Under the nose of a spraying drone, two battery packs lie on a tray that hangs from the frame at four points. Design the part that hangs it.

- The points lie 120 mm apart across the craft and 136 mm apart along it. The packs fill the middle 100 mm of the width.
- From the frame, an M4 screw reaches 11 mm below its underside. From below, an M4 x 12 screw passes the 2 mm tray.
- On the tray lie a 3 mm pad, packs 58 mm high and a 1.2 mm strap. Nuts and screw ends hang 6 mm below the frame, and about 10 mm must stay free between them and the strap.
- Packs and tray weigh about 2.1 kg, with shocks of 2.5 g in any direction.
- The tray comes off for service, so the threads are used often.
- 320 a year.

Height comes first: 3 + 58 + 1.2 + 6 mm is 68.2 mm, and 78 mm leaves 9.8 mm free.

A plain 10 mm round bar does the rest. It stands 5 mm clear of the packs. A sideways shock of 2.5 g is 52 N on four posts, or 13 N each. Over 78 mm that makes at most 1.0 N m, about 10 MPa in the bar, so the diameter is set by the threads and by a firm seat at each end, not by bending.

Each end has a blind M4 thread 13 mm deep. The upper screw uses 11 mm and the lower 10, so neither bottoms before it clamps, and the long engagement suits threads in aluminium that are undone often.

6061-T6 bar is sawn a little long, faced to length, drilled and tapped. Both ends are alike, so it cannot be fitted the wrong way up.

CAD program (CadQuery, mm):

```python
"""Battery post."""

import math
import cadquery as cq

PITCH = {2: 0.4, 3: 0.5, 4: 0.7, 5: 0.8, 6: 1, 8: 1.25, 10: 1.5, 12: 1.75, 16: 2}


def tan(degrees):
    return math.tan(math.radians(degrees))


def blind_tapped(d, depth):
    """A blind thread ends in three pitches of tap drill and its point."""
    core, deep = (d - PITCH[d]) / 2, depth + 3 * PITCH[d]
    return (
        cq.Workplane("XZ")
        .polyline([(0, 0), (d / 2, 0), (d / 2, depth), (core, depth), (core, deep), (0, deep + core * tan(31))])
        .close()
        .revolve(360, (0, 0, 0), (0, 1, 0))
    )


POST_D, POST_L = 10, 78

thread = blind_tapped(4, 13)

post = (
    cq.Workplane("XY")
    .circle(POST_D / 2)
    .extrude(POST_L)
    .cut(thread)
    .cut(thread.mirror("XY", (0, 0, POST_L / 2)))
)

result = post
```
